This belt pulley sits on the 14 mm shaft of a 400 W servo in an industrial arm's elbow. The shaft ends 30 mm from the motor's flange, with a shoulder at 6 mm and a 5 mm key from 12 to 29. The belt is a 5M type, 425 mm long and 8 mm wide, with its middle 24 mm from the flange. It drives a 55-tooth pulley 87.1 mm away, which has a single flange on the side away from the motor and is pushed into the fitted belt from there. Peak torque is 3.2 N m, top speed 4,450 rpm. Make 600 a year.

A 425 mm belt over 55 teeth at 87.1 mm centres leaves 45 teeth for this pulley, 71.6 mm at the pitch line. At peak torque the belt pulls with 3.2 / 0.0358 = 89 N.

The driven pulley guards the belt's far edge, so I put one 75 mm flange on the motor's side. Between them the two flanges hold the belt, and the open end lets it slip on. The toothed face is 10.5 mm wide for the 8 mm belt.

The body is 20 mm long and ends level with the shaft. A 30 mm hub, 8 mm long, takes an M4 set screw that bears on the key. The key's side sees about 460 N on 24 mm², or 19 MPa, which aluminium stands easily. The blank is turned from 6061, and the grooves are milled. Their outer edges are rounded by 0.4 mm to suit the fillets at the roots of the belt's teeth, which sharp edges would wear.

The model, in CadQuery:

```python
"""J4 motor pulley. Heights count along the shaft from the hub's end, which lies 10 mm from the motor's flange."""

import math
import cadquery as cq

KEYS = {14: (5, 3, 2.3)}  # DIN 6885 by shaft: width, depth in shaft, depth in hub

BELT_PITCH = 5
BELT_CORD = 0.57
GROOVE_WIDTH, GROOVE_DEPTH, GROOVE_EDGE = 3.2, 2.2, 0.4  # the outer edges' radius suits the roots of the belt's teeth
PULLEY_HUB, PULLEY_FLANGE, PULLEY_LENGTH, PULLEY_RIM = 8, 1.5, 20, 2.5
SET_SCREW = 4
CHAMFER = 0.5

teeth, bore, hub = 45, 14, 30
pitch_d = teeth * BELT_PITCH / math.pi
tip_d = round(pitch_d - 2 * BELT_CORD, 2)
rim = round(tip_d + 2 * PULLEY_RIM)
low, high = PULLEY_HUB + PULLEY_FLANGE, PULLEY_LENGTH

pulley_profile = [
    (bore / 2 + CHAMFER, 0),
    (hub / 2 - CHAMFER, 0),
    (hub / 2, CHAMFER),
    (hub / 2, PULLEY_HUB),
    (rim / 2, PULLEY_HUB),
    (rim / 2, low),
    (tip_d / 2, low),
    (tip_d / 2, high),
    (bore / 2 + CHAMFER, high),
    (bore / 2, high - CHAMFER),
    (bore / 2, CHAMFER),
]
part = cq.Workplane("XZ").polyline(pulley_profile).close().revolve(360, (0, 0, 0), (0, 1, 0))

grooves = (
    cq.Workplane("XY", origin=(0, 0, low))
    .polarArray(tip_d / 2 - GROOVE_DEPTH + 3, 0, 360, teeth)
    .slot2D(6, GROOVE_WIDTH)
    .extrude(high - low)
)
part = (
    part.cut(grooves)
    .edges("|Z")
    .filter(lambda edge: abs(math.hypot(edge.Center().x, edge.Center().y) - tip_d / 2) < 0.01)
    .fillet(GROOVE_EDGE)
)

width, shaft_depth, hub_depth = KEYS[bore]
keyway = cq.Workplane("XY").box(bore / 2 + hub_depth, width, PULLEY_LENGTH, centered=(False, True, False))

# The set screw bears on the key
tip = bore / 2 + width - shaft_depth
set_screw_hole = (
    cq.Workplane("YZ", origin=(tip - 0.5, 0, PULLEY_HUB / 2))
    .circle(SET_SCREW / 2)
    .extrude(hub / 2 - tip + 0.5)
)

result = part.cut(keyway).cut(set_screw_hole)
```
